A disc brake locks the swivel of an overhead manipulator, and its caliper needs a stand on the flat deck below. The disc has a 170 mm radius and its mid-plane runs 80 mm above the deck. The caliper's mouth lies 12 mm above its own base; its two M8 holes are 40 mm apart, along the disc's tangent and 192 mm from the swivel's axis. The deck has M8 threads directly below them. From 29 mm above the deck upwards, rotating parts sweep a radius of 170 mm. When it holds, the brake pushes with up to 800 N along the tangent at disc height. One per machine, 60 a year, indoors.

The height follows from the disc: 80 less 12 gives 68 mm, and it matters because the disc must run midway in the caliper's mouth. So I mill both ends of a solid 6061-T6 block rather than fold a bracket, which would also flex under the brake.

The base is 60 mm along the tangent, the way the force acts. 800 N at 80 mm is 64 N m; tipping over the far edge, that puts about 1.2 kN in the outer screw. Across, the block is 36 mm, from radius 174 to 210 mm, and clears the rotating parts by 4 mm.

Two plain 9 mm holes run right through, so the same long M8 screws clamp caliper and post to the deck, and the block needs no threads.

The part in FreeCAD (millimetres):

```python
"""Brake post."""

import FreeCAD as App
import Part
from FreeCAD import Vector

CLEAR = {4: 4.5, 5: 5.5, 6: 6.6, 8: 9, 10: 11, 12: 13.5, 20: 21, 25: 25.5}  # ISO 273
BRAKE_POST = (60, 36, 68)
BRAKE_PITCH = 40


def pair(half):
    return (-half, half)


length, width, height = BRAKE_POST
post = Part.makeBox(length, width, height, Vector(-length / 2, -width / 2, 0))
holes = [Part.makeCylinder(CLEAR[8] / 2, height, Vector(x, 0, 0)) for x in pair(BRAKE_PITCH / 2)]

result = post.cut(holes)
Part.show(result)
```
